- Joins two upright tubes of a washbasin leg end to end and shows as a slim ring between them.
- Datum: top end of the lower tube, 36 mm outside and 33 mm bore. The bore is free for 100 mm down. This joint is permanent.
- The upper tube ends in a 36 mm flat rim with an M16 × 1.5 female thread, 22 mm deep. This joint must unscrew.
- Visible ring: at most 6 mm high and 50 mm across.
- Loads: 1.5 kN straight down; a kick at the ring bends the joint with 30 N·m.
- The lower tube is soldered and later plated with this piece in it, so gas and liquid need a way through.
- Bathroom splashes; polished brass look.
- Needed: 4,000 a year.

Two different joints meet here, so the piece is a shank, a ring and a stud in one. I turn it from C360 brass bar, which cuts freely and takes silver solder.

The shank is 32.7 mm across and 14 mm long, leaving 0.15 mm a side for solder. It holds the joint against bending; the downward load goes through the ring, whose flat faces are wider than the 36 mm tubes.

The ring is 43 mm across and 4 mm high with 1.8 mm roundings, so it stands 3.5 mm proud and covers the seam. The M16 × 1.5 stud is 21 mm long and stops short of the 22 mm thread's end. A 3 mm relief at its root lets the upper rim pull down flat. An 8 mm hole runs right through for solder gas and plating liquid. Round it the relief, 13.6 mm across, sees up to 138 MPa under the 30 N·m; to be tested.

The part in FreeCAD (millimetres):

```python
"""Bead."""

import FreeCAD as App
import Part
from FreeCAD import Vector

LEG_D = 36
TUBE_WALL = 1.5
SOLDER_GAP = 0.3
STUD = 16
STUD_L = 21
RELIEF_D = 13.6
RELIEF_L = 3
PLUG_D = LEG_D - 2 * TUBE_WALL - SOLDER_GAP
SHANK_L = 14
BEAD_D, BEAD_H = 43, 4
VENT = 8  # lets air and flux out in soldering
BEAD_OUTSIDE = [(PLUG_D / 2, -SHANK_L), (PLUG_D / 2, 0), (BEAD_D / 2, 0), (BEAD_D / 2, BEAD_H)]


def stud(z, length=STUD_L):
    """The half section of a threaded stud on a shoulder at z, from its chamfered tip down to its relief."""
    return [
        (STUD / 2 - 1.2, z + length),
        (STUD / 2, z + length - 1.2),
        (STUD / 2, z + RELIEF_L),
        (RELIEF_D / 2, z + RELIEF_L),
        (RELIEF_D / 2, z),
    ]


def circles(shape, radius):
    """The circular edges of that radius."""
    return [e for e in shape.Edges if isinstance(e.Curve, Part.Circle) and abs(e.Curve.Radius - radius) < 1e-4]


section = [(VENT / 2, -SHANK_L), (VENT / 2, BEAD_H + STUD_L), *stud(BEAD_H), *BEAD_OUTSIDE[::-1]]
outline = Part.makePolygon([Vector(x, 0, z) for x, z in section + section[:1]])
bead = Part.Face(outline).revolve(Vector(0, 0, 0), Vector(0, 0, 1), 360)
bead = bead.makeFillet(1.8, circles(bead, BEAD_D / 2))
bead = bead.makeFillet(1, [e for e in circles(bead, PLUG_D / 2) if e.Curve.Center.z < -SHANK_L / 2])

result = bead
Part.show(result)
```
